Design the lever on the servo that nods a desk robot's head. Measure from the servo's horizontal shaft and from the face of its horn.

The horn is Ø20 with four M3 threads on a 14 mm circle, used with M3 x 6 button screws (heads Ø5.7), and a centre screw. The link's pin is 20 mm from the shaft. The link runs on a ball bearing 3 x 8 x 3 whose inner ring (Ø4.6) must sit 7 mm from the horn's face, held by an M3 x 10 screw; the link itself starts 6.4 mm from that face.

This part also stops the head when it looks down. With the pin pointing forward and 18° above level, it must land on a fixed flat ledge that is 6.5 mm above the shaft and begins 10.8 mm behind it. The servo stalls at 1.96 N m, so the pin sees 98 N across the arm. We need 50 a year.

At 98 N the arm itself is easily strong enough. It is 6 mm thick and tapers from the horn's 20 mm to 8.5 mm at the pin. At the screw hole nearest the pin it is 16.7 mm wide and sees 98 x 13 / 272 mm³, about 5 N/mm². A pip of Ø5.6 x 1 mm lifts the bearing's inner ring clear, and the link's screw cuts 7 mm of thread through pip and arm.

The stop is the harder part. A lobe reaches 18 mm from the shaft and lies flat on the ledge at the end of travel. About 13 mm out, 1.96 N m makes 150 N. Its root is therefore rounded 1.8 mm, and its back slopes into the arm. The horn's screws lie along and across the arm, so no hole falls under that root. Their heads are sunk below the link, leaving 3.5 mm of grip.

It is printed solid in PETG, flat on the horn's face, so both the arm and the lobe bend along the layers.

The model, in FreeCAD:

```python
"""Crank. The shaft is the z axis and the link's pin lies toward +y.

z = 0 is the middle of the servo, so the horn's face is at z = 18.625. The yoke is the fixed part whose top is the ledge.
"""

import math
import FreeCAD as App
import Part
from FreeCAD import Vector

PIVOT_Y, PIVOT_Z = -3, 65  # head pivots, from the middle of the neck servo
SHAFT_Y, SHAFT_Z = 48, 64  # pitch servo's shaft, likewise
PITCH_TRAVEL = 25
PITCH_STOP = PITCH_TRAVEL + 2  # where the head meets its stops
M3_PILOT = 2.5
M3_CLEAR = 3.4
LINK_SCREW = 10
HORN_D = 20
HORN_PCD = 14
OVER_DISCS, IDLER_FLOAT = 37.25, 0.25  # the servo over its horn and the idler disc opposite; the idler's float plays no part here
HORN_FACE = OVER_DISCS / 2
DISC_FACE = {1: HORN_FACE, -1: HORN_FACE + IDLER_FLOAT}
CENTRE_BORE = 6.2
HORN_GRIP = 3.5
YOKE_H = 11
CRANK_R, LINK_L, LUG_Y, LUG_Z = 20, 19, 32.5, 9
LEVER_W = 8.5
LEVER_T = 6
LINK_T = 3.6
PIP_D = 5.6
SWING_ROOM = 0.4
LEVER_X = HORN_FACE + LEVER_T
LINK_X = LEVER_X + SWING_ROOM
LOBE_R, LOBE_ROUND, LOBE_ROOT = 18, 0.8, 1.8  # nose down, a lobe on the crank lands on top of the yoke
HORN_TURN = 45  # the horn's screws lie along and across the crank, either side of the lobe's root
BEARING_W = 3
BEARING_X = LINK_X + LINK_T - BEARING_W  # the link's shoulders lie between levers and bearings, so it can't walk off
X_AXIS, Z_AXIS = Vector(1, 0, 0), Vector(0, 0, 1)


def seat(point, out):
    """Where a screw's head bears; z points out of the work."""
    return App.Placement(point, App.Rotation(Z_AXIS, out))


def about_z(angle):
    return App.Placement(Vector(0, 0, 0), App.Rotation(Z_AXIS, angle))


def moved(by, seats):
    return [by * s for s in seats]


def bore(shape, seats, d, depth, above=0):
    for s in seats:
        drill = Part.makeCylinder(d / 2, depth + above, Vector(0, 0, -depth))
        shape = shape.cut(drill.transformed(s.toMatrix()))
    return shape


def pilot(shape, seats, screw, d=M3_PILOT):
    return bore(shape, seats, d, screw + 1.5)


def horn_seats(side):
    """The four M3 screws of a horn (1) or an idler (-1), on their 14 mm circle."""
    first = seat(Vector(HORN_PCD / 2, 0, side * (DISC_FACE[side] + HORN_GRIP)), Vector(0, 0, side))
    return [about_z(45 + 90 * k) * first for k in range(4)]


def upright_edges(shape):
    return [e for e in shape.Edges if e.BoundBox.ZLength > 0.999 * e.Length]


CRANK_SEAT = seat(Vector(0, CRANK_R, BEARING_X + BEARING_W), Z_AXIS)
CRANK_HORN_SEATS = moved(about_z(HORN_TURN), horn_seats(1))
BAND_TOP = PIVOT_Z + YOKE_H / 2


def linkage(pitch):
    """The crank's turn for a pitch of the head, on the neck."""
    lug = Vector(0, PIVOT_Y, PIVOT_Z) + App.Rotation(X_AXIS, pitch).multVec(Vector(0, LUG_Y, LUG_Z))
    dy, dz = lug.y - SHAFT_Y, lug.z - SHAFT_Z
    apart = math.hypot(dy, dz)
    turn = math.atan2(dz, dy) % math.tau + math.acos((CRANK_R ** 2 + apart ** 2 - LINK_L ** 2) / (2 * CRANK_R * apart))
    return math.degrees(turn) - 270


flank = math.asin((HORN_D - LEVER_W) / 2 / CRANK_R)


def touch(s, y, d):
    return Vector(s * d / 2 * math.cos(flank), y + d / 2 * math.sin(flank), HORN_FACE)


at_stop, land = App.Rotation(Z_AXIS, -linkage(PITCH_STOP)), SHAFT_Z - BAND_TOP
root = at_stop.multVec(Vector(-math.sqrt((HORN_D / 2) ** 2 - land ** 2), land, HORN_FACE + LEVER_T / 2))

outline = Part.Wire([
    Part.LineSegment(touch(-1, 0, HORN_D), touch(-1, CRANK_R, LEVER_W)).toShape(),
    Part.Arc(touch(-1, CRANK_R, LEVER_W), Vector(0, CRANK_R + LEVER_W / 2, HORN_FACE), touch(1, CRANK_R, LEVER_W)).toShape(),
    Part.LineSegment(touch(1, CRANK_R, LEVER_W), touch(1, 0, HORN_D)).toShape(),
    Part.Arc(touch(1, 0, HORN_D), Vector(0, -HORN_D / 2, HORN_FACE), touch(-1, 0, HORN_D)).toShape(),
])
part = Part.Face(outline).extrude(Vector(0, 0, LEVER_T))
part = part.fuse(Part.makeCylinder(PIP_D / 2, BEARING_X - LEVER_X, Vector(0, CRANK_R, LEVER_X)))

# the horn screws' heads lie below the link
head_z = HORN_FACE + HORN_GRIP
slot = Part.makeBox(HORN_PCD, CENTRE_BORE, LEVER_T, Vector(HORN_PCD / 2, -CENTRE_BORE / 2, head_z))
slot = slot.fuse(Part.makeCylinder(CENTRE_BORE / 2, LEVER_T, Vector(HORN_PCD / 2, 0, head_z)))
for angle in (135 + HORN_TURN, 225 + HORN_TURN):
    part = part.cut(slot.transformed(about_z(angle).toMatrix()))

# the lobe lies flat on the yoke when the head is at its lower stop
# its back slopes down into the arm
corners = [(-LOBE_R, land), (-LOBE_R, -LOBE_R), (CRANK_R, land), (-LOBE_R, land)]
wedge = Part.Face(Part.makePolygon([at_stop.multVec(Vector(x, y, HORN_FACE)) for x, y in corners]))
lobe = Part.makeCylinder(LOBE_R, LEVER_T, Vector(0, 0, HORN_FACE)).common(wedge.extrude(Vector(0, 0, LEVER_T)))
lobe = lobe.makeFillet(LOBE_ROUND, sorted(upright_edges(lobe), key=lambda e: e.CenterOfMass.y)[:2])
part = part.fuse(lobe).removeSplitter()
part = part.makeFillet(LOBE_ROOT, [min(upright_edges(part), key=lambda e: (e.CenterOfMass - root).Length)])

part = bore(part, CRANK_HORN_SEATS, M3_CLEAR, HORN_GRIP)
part = bore(part, CRANK_HORN_SEATS, CENTRE_BORE, 0, above=LEVER_T)
part = bore(part, [seat(Vector(0, 0, LEVER_X), Z_AXIS)], M3_CLEAR, LEVER_T)
part = pilot(part, [CRANK_SEAT], LINK_SCREW)

result = part.removeSplitter()
Part.show(result)
```
